In a pallet truck's lift, a crank tube turns on a shaft that is held in the two cheeks of the fork frame. Design that shaft.

All positions are from the truck's middle, the same on both sides.

- Cheeks: inner faces at 228, 15 thick, bores 25. Each has an M6 set screw that reaches the shaft from the front.
- Crank tube: ends at 227, with a bush of 25 bore and 30 length at each end. It swings by 20° either way.
- Force at each bush: 26 kN with the load centred, up to 45 kN on one bush when a single load roller carries everything.
- The shaft goes in from the side, through both cheeks and the tube.
- Service is indoors and dry; 120 a year.

The bores set the diameter at 25, so the material has to supply the strength. From the middle of a bush to the middle of its cheek is 23.5. The centred load bends the shaft there with 26,000 × 23.5 / 1,530 = 400 MPa. The rare 45 kN gives about 690.

Structural steel would bend at the first figure. Quenched and tempered 42CrMo4 yields near 750 in this size. The margin in the worst case is thin, and a proof load should confirm it.

The shape stays plain, with no groove, shoulder or cross hole to raise the stress. It is sawn from bar and ground to 24.96, which gives the bushes a running fit and lets the shaft slide through the cheeks. At 486 long it ends flush with their outer faces. Chamfers of 0.4 keep its ends from scraping the bushes on the way in. The set screws bear on the plain surface.

CAD program (CadQuery, mm):

```python
"""Long shaft."""

import cadquery as cq

PLAY = 0.04  # a running pin under its H8 hole
SHAFT_D = 25
CHEEK_X = 228
CHEEK_T = 15
EDGE = 0.4

LONG_SHAFT = (SHAFT_D - PLAY, 2 * (CHEEK_X + CHEEK_T))


def ground_pin(d, length):
    """A length of ground bar about its middle."""
    return (
        cq.Workplane("XY")
        .circle(d / 2)
        .extrude(length / 2, both=True)
        .faces("<Z or >Z")
        .edges()
        .chamfer(EDGE)
    )


result = ground_pin(*LONG_SHAFT)
```
